Design the gear that turns a toy quadcopter's rotor shaft, four per aircraft and 400,000 a year. Put z = 0 on the bearing face of the shaft's 3.0 mm head; above it the shaft has a knurl 2.1 mm across and 2.5 mm long, then narrows to 1.96 mm. A nylon pinion with 11 teeth, module 0.3, 20° and a profile shift of +0.3 turns 10.2 mm away, between z = −0.5 and 2.5, and the gear must slow it 5.18 times. In flight the shaft pulls up with 0.41 N, and the gear bears on a bronze flange, 4.5 mm across, whose face is at z = 3.4; 0.2 mm of float is wanted there. The motor's face hangs at z = 3.0, as close as 6.2 mm to the axis. Torque peaks at 6 mN·m, and speed at about 6,100 rpm.

The ratio asks for 57 teeth. At 8.55 mm pitch radius, 6 mN·m is only 0.7 N on the teeth, so a 2.0 mm face is ample. Acetal suits both jobs here, meshing with nylon and rubbing on bronze, and it moulds accurately.

A solid disc would be heavier and would sink unevenly, so the web is 1.0 mm thick between rim and hub, with six 3 mm holes. The hub rises to z = 3.2, which leaves the 0.2 mm of float under the flange with nothing to adjust. At 4.2 mm across it stays well clear of the motor's edge, and the toothed rim passes 1 mm below the motor.

The bore is 2.01 mm ± 0.035 and still grips the knurl by 0.055 mm at its largest. Bore and teeth sit on the same half of the mould. The gate is underneath, outside the shaft's head, so its pip touches neither the head nor the thrust face.

CAD program (build123d, mm):

```python
"""Main gear."""

import functools
import math
from build123d import *

WALL = 1.0
MODULE = 0.3
GEAR_TEETH = 57
PRESSURE_ANGLE, SHIFT, BACKLASH = 20, 0.3, 0.1
GEAR_FACE = 2.0
GEAR_HUB_D = 4.2
GEAR_HUB_H = 3.2
GEAR_BOSS_D = 5.2
GEAR_SEAT_D = 2.1
KNURL_GRIP = 0.09
BASE = (Align.CENTER, Align.CENTER, Align.MIN)


def slope(degrees):
    return math.tan(math.radians(degrees))


def polar(r, degrees):
    return r * math.cos(math.radians(degrees)), r * math.sin(math.radians(degrees))


def gear_outline(teeth, shift):
    """Involute teeth, the first one on +x."""
    pitch_r = MODULE * teeth / 2
    base_r = pitch_r * math.cos(math.radians(PRESSURE_ANGLE))
    tip_r, root_r = pitch_r + MODULE * (0.9 + shift), pitch_r - MODULE * (1.25 - shift)
    involute = lambda r: math.degrees(math.tan(a := math.acos(min(base_r / r, 1))) - a)
    thick = MODULE * (math.pi / 2 + 2 * shift * slope(PRESSURE_ANGLE)) - BACKLASH / 2
    half = lambda r: math.degrees(thick / 2 / pitch_r) + involute(pitch_r) - involute(r)
    start_r, step, edges = max(root_r, base_r), 360 / teeth, []
    radii = [start_r, (start_r + tip_r) / 2, tip_r]
    for middle in (k * step for k in range(teeth)):
        for side in (-1, 1):
            edges.append(Edge.make_three_point_arc(*[polar(r, middle + side * half(r)) for r in radii]))
            if start_r > root_r:
                edges.append(Edge.make_line(*[polar(r, middle + side * half(start_r)) for r in (root_r, start_r)]))
        edges.append(Edge.make_line(polar(tip_r, middle - half(tip_r)), polar(tip_r, middle + half(tip_r))))
        edges.append(Edge.make_line(polar(root_r, middle + half(start_r)), polar(root_r, middle + step - half(start_r))))
    face = Face(Wire(edges))
    return face if face.normal_at().Z > 0 else -face


@functools.cache
def make_main_gear():
    rim_r = MODULE * GEAR_TEETH / 2 - 1.4
    with BuildPart() as gear:
        extrude(gear_outline(GEAR_TEETH, -SHIFT), GEAR_FACE)
        for z in (0, GEAR_FACE):
            with Locations((0, 0, z)):
                Cylinder(rim_r, GEAR_FACE - WALL, mode=Mode.SUBTRACT)
        Cylinder(GEAR_HUB_D / 2, GEAR_HUB_H, align=BASE)
        chamfer(gear.edges().group_by(Axis.Z)[-1], 0.3)
        Cylinder(GEAR_BOSS_D / 2, GEAR_FACE / 2, align=BASE)
        with PolarLocations((rim_r + GEAR_BOSS_D / 2) / 2, 6, 30):
            Hole(1.5)
        Hole((GEAR_SEAT_D - KNURL_GRIP) / 2)
    return gear.part


result = make_main_gear()
```
